The upper arm of a robot turns in a fork. A reducer carries and locates it on one side; this part carries it on the other, through a ball bearing already pressed into the arm.

Measured inward from the seat on the fork's outer side:
- The cheek has a 76 mm bore, 8.5 mm long, and six M4 threads on an 88 mm circle. The seat lies in a recess of 102 mm diameter.
- The bearing's inner ring has a 70 mm bore, is 10 mm wide and begins at 11 mm. It must be free to float endways by 0.5 mm.
- Bearing and cheek bore may be slightly out of line, and that must not strain the reducer.
- A 15 mm cable bundle passes through and swings with the arm; it wants an opening of at least 50 mm.
- Load: about 300 N in work, and for an instant about 8 kN when the arm hits its end stop.

Make 150 a year.

Misalignment is the main question, so the bearing centres this part and the cheek does not. The journal is 69.96 mm, 0.04 mm free in the ring. The pilot is 75.5 mm in the 76 mm bore and merely guides it in. Once it has settled on the bearing, six M4 screws clamp the 100 mm flange.

The shoulder stops 0.5 mm short of the inner ring, which leaves the float. A 58 mm bore gives the cables their room and leaves a 6 mm journal wall. At 8 kN, about 16 mm from the seat, that ring sees only some 7 MPa, so 6061 is ample.

The screws are the weaker point. Six M4 hold about 3.6 kN by friction: plenty for work, too little for a crash. The part can then shift by up to 0.25 mm before its pilot meets the bore, and should be slackened and re-centred afterwards.

Journal and pilot are turned in one chucking, so they run true to each other.

The model, in CadQuery:

```python
"""J2 trunnion. Z = 0 is the seat on the fork and +Z points outward, so depths measured inward are negative here."""

import cadquery as cq

LEAD = 0.5  # lead-in chamfers
TRUNNION_SLIDE = 0.04
BEARING_FLOAT = 0.5
TRUNNION_FLOAT = 0.5  # a trunnion centres itself on its bearing before it is screwed tight
CLEAR = {2: 2.4, 2.5: 2.9, 3: 3.4, 4: 4.5, 5: 5.5, 6: 6.6, 8: 9, 10: 11}


def half_section(points):
    """A turned outline from (diameter, height) points."""
    return cq.Workplane("XZ").polyline([(d / 2, z) for d, z in points]).close()


def spun(points):
    return half_section(points).revolve(360, (0, 0, 0), (0, 1, 0))


def bore_outline(d, start, end, lead=LEAD):
    return [(d + 2 * lead, start), (d, start + lead), (d, end - lead), (d + 2 * lead, end)]


def trunnion_outlines(s):
    """The reducer's bearing locates the hub, so this journal lets its bearing float."""
    _, bore, _, width = s["bearing"]
    journal, pilot = bore - TRUNNION_SLIDE, s["pilot_d"] - TRUNNION_FLOAT
    shoulder, end = s["hub"] - s["seat"] + BEARING_FLOAT, s["hub"] - s["seat"] - width
    outside = [
        (journal - 1, end), (journal, end + LEAD), (journal, shoulder),
        (pilot - 1, shoulder), (pilot, shoulder + LEAD), (pilot, 0),
        (s["flange_d"], 0), (s["flange_d"], s["flange"] - LEAD), (s["flange_d"] - 1, s["flange"]),
    ]
    return outside, bore_outline(s["bore"], end, s["flange"], 2)


SUPPORT = {
    "J2": dict(bearing=("6814", 70, 90, 10), hub=46, seat=57, pilot_d=76, flange_d=100, flange=4, bore=58, bolts=(88, 6, 4)),
}

s = SUPPORT["J2"]

outside, inside = trunnion_outlines(s)
diameter, count, screw = s["bolts"]
trunnion = (
    spun([*outside, *inside[::-1]])
    .faces(">Z").workplane(origin=(0, 0, s["flange"]))
    .polarArray(diameter / 2, 180 / count, 360, count)
    .hole(CLEAR[screw])
)

result = trunnion
```
